Above a 230 °C heating plate used outdoors, this housing keeps fingers off the mains terminals of six elements and lets their heat out. From the middle of its underside, which stands on two 12 mm heat breaks with M10 bolts at x ±200, twelve 8 mm element legs pass at x ±22 to ±107 in 17 mm steps, with live pins up to 37 mm high, as do a probe at x 0 and a cut-out at x 146, both with 17 mm hexagons, and an M6 earth stud at x 126. A 25.4 mm handle bar runs through both ends 127 mm up, an M12 gland for the probe's lead sits 68 mm up in the right end, a removable cover closes the front, separate hangers carry the plate's weight, silicone hoods on the live terminals keep off rain and stray wires, an M6 weld stud inside the back at x 206, 97 mm up, takes the housing's earth lead, and 200 are needed a year.

Plastic is out so close to a plate at 230 °C, so this is an open box of 1.9 mm DC01, laser-cut, folded and powder coated. It measures 456 x 153 x 54 mm. The height leaves 77 mm between the tips of the live pins and the handle bar, where the wires can bend.

The back has 95 vents of 11 mm. They let warm air through, but a 12 mm finger doesn't fit. Rain and thin wires do get in, so the terminals must wear their hoods.

Every leg, bolt and stud has its own hole in the floor, so there is no open slot over the hot plate. The legs get 10 mm holes, 1 mm clear all round. Probe and cut-out get 21 mm, which passes the 19.6 mm corners of their hexagons.

The top and bottom walls end in lips 22 mm wide. They stiffen the open front and hold six clinch nuts for the cover. The bar's holes are 25.7 mm, close enough to weld it in. Hangers, bar and weld stud are welded on before the powder coat, and the weld stud's thread is masked, so that the earth lead meets bare metal.

The part in FreeCAD (millimetres):

```python
"""Terminal housing, from the middle of the back's outer face: x to the right, y up, z toward the open front.

The middle of the underside lies at y = -76.5, z = 27. HEAD_TOP, HOOD_FLOOR, HOOD_Y, BAR_Y and SENSOR_GLAND_Y are heights over the heating plate's middle.
"""

import FreeCAD as App
import Part
from FreeCAD import Vector

CLEAR = {3: 3.4, 4: 4.5, 5: 5.5, 6: 6.6, 8: 9, 10: 11}  # clearance holes by thread
CLINCH_HOLE = {3: 4.2, 5: 6.4}  # for clinch nuts
HEAD_W = 456
HEAD_TOP = 403
ELEMENT_D = 8
ELEMENT_RINGS = [(130 + 37 * k, 22 + 17 * k) for k in range(6)]  # radius, and half the distance between the legs
LIMITER_X, LIMITER_D = 146, 16  # the cut-out is screwed into the head
PLATE_EARTH_X = 126
SPACER_H = 12
SPACER_X = 200
HOOD_H, HOOD_DEPTH, HOOD_T, HOOD_LIP = 153, 54, 1.9, 22
HOOD_FLOOR = HEAD_TOP + SPACER_H
HOOD_Y = HOOD_FLOOR + HOOD_H / 2
VENT_D, VENT_GRID = 11, (19.5, 17.5, 19, 5)
HOOD_SCREW_GRID = (213, HOOD_H - 24, 3, 2)
BAR_D = 25.4
BAR_Y = 542
BAR_PLAY = 0.15
SENSOR_GLAND_Y, SENSOR_GLAND_HOLE = 483, 12.2  # gland M12
SIDES = (-1, 1)
ALONG_X = Vector(1, 0, 0)
ALONG_Y = Vector(0, 1, 0)
ALONG_Z = Vector(0, 0, 1)


def grid(dx, dy, nx, ny):
    """Points of a grid centred on the origin."""
    return [((i - (nx - 1) / 2) * dx, (j - (ny - 1) / 2) * dy) for i in range(nx) for j in range(ny)]


def rounded_bar(length, width, height, radius, z):
    """Bar along x, standing on height z, with its four long edges rounded."""
    bar = Part.makeBox(length, width, height, Vector(-length / 2, -width / 2, z))
    return bar.makeFillet(radius, [e for e in bar.Edges if e.BoundBox.XLength > length / 2])


def channel(length, width, depth, sheet, lip=0):
    """Bent sheet: a U along the x axis, open toward +z, with an inside radius of one thickness and perhaps return lips."""
    height = depth if lip else 2 * depth
    outside = rounded_bar(length, width, height, 2 * sheet, 0)
    inside = rounded_bar(length, width - 2 * sheet, height - 2 * sheet, sheet, sheet)
    opening_w = width - 2 * lip
    opening = Part.makeBox(length, opening_w, 2 * depth, Vector(-length / 2, -opening_w / 2, depth / 2 if lip else depth))
    return outside.cut(inside).cut(opening)


def pan(length, width, depth, sheet, lip=0):
    """Sheet on z = 0 with four flanges folded up; the two long ones may have return lips."""
    ends = channel(width - 4 * sheet, length, depth, sheet).rotated(Vector(0, 0, 0), ALONG_Z, 90)
    sides = channel(length - 4 * sheet, width, depth, sheet, lip)
    return ends.fuse(sides).removeSplitter()


LEG_XS = [leg for _, leg in ELEMENT_RINGS]

housing = pan(HEAD_W, HOOD_H, HOOD_DEPTH, HOOD_T, HOOD_LIP)

holes = [Part.makeCylinder(VENT_D / 2, HOOD_T, Vector(x, y, 0)) for x, y in grid(*VENT_GRID)]
for x, y in grid(*HOOD_SCREW_GRID):
    holes.append(Part.makeCylinder(CLINCH_HOLE[5] / 2, HOOD_T, Vector(x, y, HOOD_DEPTH - HOOD_T)))

# the bar lies on the bottom of its holes as it is welded
bar_start = Vector(-HEAD_W / 2 - 1, BAR_Y + BAR_PLAY - HOOD_Y, HOOD_DEPTH / 2)
holes.append(Part.makeCylinder(BAR_D / 2 + BAR_PLAY, HEAD_W + 2, bar_start, ALONG_X))

gland_start = Vector(HEAD_W / 2 - HOOD_T, SENSOR_GLAND_Y - HOOD_Y, HOOD_DEPTH / 2)
holes.append(Part.makeCylinder(SENSOR_GLAND_HOLE / 2, HOOD_T, gland_start, ALONG_X))

# Floor: the probe, the cut-out, the earth stud, the elements' legs and the two bolts each pass through a close hole
for xs, diameter in (
    ((0, LIMITER_X), LIMITER_D + 5),
    ([PLATE_EARTH_X], CLEAR[8]),
    ([side * x for x in LEG_XS for side in SIDES], ELEMENT_D + 2),
    ([side * SPACER_X for side in SIDES], CLEAR[10]),
):
    for x in xs:
        holes.append(Part.makeCylinder(diameter / 2, HOOD_T, Vector(x, -HOOD_H / 2, HOOD_DEPTH / 2), ALONG_Y))

housing = housing.cut(holes).removeSplitter()

result = housing
Part.show(result)
```
